The legs of a clear trial booth are round steel tubes, Ø76 with a 3 mm wall and 390 mm long. Both ends have to be closed.

At the top a solid steel post, 50 mm square, stands centred on the closure and is welded to it; the booth rests on these posts. At the bottom the closure is the foot and stands on the workshop floor. The finished leg without its post should be 400 mm long.

The booth weighs about 92 kg, so each of the four legs carries some 23 kg, plus a person leaning on it. Everything is welded first and painted afterwards. I would like one part for both ends: eight to a booth, 12,000 a year.

Two closures share the 10 mm between tube and finished leg, so each is 5 mm thick. I cut them by laser from mild steel S235, which welds readily to the tube and the post.

The disc is Ø76, flush with the tube, so the weld runs round the joint and no rim sticks out to catch a foot. The post's diagonal is 70.7 mm, so its corners stay 2.6 mm inside the edge, and there is 13 mm for the weld along each flat side.

A single 8 mm hole goes through the centre. At the foot it lets hot air out while the last seam is closed; otherwise the tube would be a sealed vessel. At the top the post covers the hole, where it does no harm, and both ends can use the same part. With 23 kg on a leg, 5 mm of steel is ample.

CAD program (CadQuery, mm):

```python
"""Leg cap."""

import cadquery as cq

LEG_D = 76
LEG_CAP = 5

result = cq.Workplane("XY").circle(LEG_D / 2).circle(8 / 2).extrude(LEG_CAP)
```
